Brake dust must be kept from an encoder's code disc, which lies under a ring-shaped circuit board 46 mm across with a 13 mm hole. This cap closes the board from behind. Taking the board's rear face and centre as datum, three M2 screws pass through cap and board on a 40.4 mm circle, the first at 30°. Chips up to 1.8 mm high stand on the board. Its connector, 22 mm wide, begins 13 mm above the centre and must stay free for plugging. An M4 screw with a 7 mm head sits in the middle, stands 1.4 mm above the board and must be reachable through an opening that a bought blind grommet then shuts; the grommet fits a 10 mm hole in a 1.2 mm wall. The motor's cover is 6.4 mm away, and the air reaches about 100 °C. 3,000 a year.

I mould the cap in PBT-GF30, which keeps its shape at 100 °C, with 1.2 mm walls throughout because the grommet needs that thickness. At 3.6 mm high it has 2.4 mm of room inside for the chips, and the M2 heads on top still clear the cover.

The rim stands on the board all round and keeps the dust out. A second wall, a well of 12.6 mm bore, stands on the board around its central hole. It keeps the M4 screw and its key away from the chips, and the 10 mm hole in its roof takes the grommet.

At the connector the outline steps inward to form an open bay 23.6 mm wide, 0.8 mm free on each side, with its own wall down to the board. The plug can then be pulled without opening the cap. Three solid posts carry the M2 screws, so tightening them presses on the board and does not bow the roof. The outside faces and the bore of the well draw toward the parting face. The side faces of the room inside, with the posts and the outside of the well, are still drawn straight over their 2.4 mm. Before the mould is made they need 1° of draft, 0.04 mm a side, so that the room widens toward the board.

CAD program (build123d, mm):

```python
"""Encoder cap. Its rim and its well both bear on the board, so that the code disc is shut in."""

from math import cos, radians, sin, tan
from build123d import *

EDGE = 0.5  # the bay's corner radius
CLEAR = {2: 2.2, 3: 3.4, 4: 4.5, 6: 6.6, 8: 9}
ENCODER_D = 46
BOARD_PCD = 40.4
BOARD_ANGLE = 30
LID_H, LID_WALL, LID_POST, LID_WELL, LID_HOLE, LID_BAY = 3.6, 1.2, 5.4, 12.6, 10, (23.6, 11.4)  # the bay leaves the header free


def polar(radius, angle):
    return radius * cos(radians(angle)), radius * sin(radians(angle))


def circle_of(diameter, count, first=0):
    return [polar(diameter / 2, first + 360 * k / count) for k in range(count)]


BOARD_HOLES = circle_of(BOARD_PCD, 3, BOARD_ANGLE)


def section(points, plane=Plane.XZ):
    """A closed outline; a third number rounds that corner."""
    with BuildSketch(plane) as outline:
        Polygon(*[p[:2] for p in points], align=None)
        for x, y, radius in (p for p in points if len(p) == 3):
            fillet(outline.vertices().sort_by_distance((x, y, 0))[0], radius)
    return outline.sketch


def stepped(*steps):
    """A round hole, core pin or boss through (diameter, z) steps."""
    with BuildPart() as solid:
        revolve(section([(0, steps[0][1]), *[(d / 2, z) for d, z in steps if d], (0, steps[-1][1])]), Axis.Z)
    return solid.part


def cone(diameter, z_from, z_to, draft):
    """A round body that has this diameter at z_from, and grows toward z_to by its draft; a negative draft shrinks it."""
    return stepped((diameter, z_from), (diameter + 2 * abs(z_to - z_from) * tan(radians(draft)), z_to))


def lid_bay(grow):
    with BuildSketch() as outline:
        with Locations((0, LID_BAY[1] + ENCODER_D / 2)):
            RectangleRounded(LID_BAY[0] + 2 * grow, ENCODER_D + 2 * grow, EDGE + grow)
    return outline.sketch


def lid_outline(inset):
    with BuildSketch() as outline:
        Circle(ENCODER_D / 2 - inset)
        add(lid_bay(inset), mode=Mode.SUBTRACT)
    return outline.sketch


room = LID_H - LID_WALL
with BuildPart() as lid:
    add(cone(ENCODER_D, 0, LID_H, -1))
    extrude(lid_bay(0), LID_H, taper=-1, mode=Mode.SUBTRACT)
    with BuildSketch():
        add(lid_outline(LID_WALL))
        Circle(LID_WELL / 2 + LID_WALL, mode=Mode.SUBTRACT)
        with PolarLocations(BOARD_PCD / 2 + LID_POST / 2, 3, BOARD_ANGLE):
            SlotCenterToCenter(LID_POST, LID_POST, mode=Mode.SUBTRACT)
    extrude(amount=room, mode=Mode.SUBTRACT)
    add(stepped((LID_WELL, 0), (LID_WELL - 0.2, room), (LID_HOLE, room), (LID_HOLE, LID_H)), mode=Mode.SUBTRACT)
    with Locations(*BOARD_HOLES):
        Hole(CLEAR[2] / 2)

result = lid.part
```
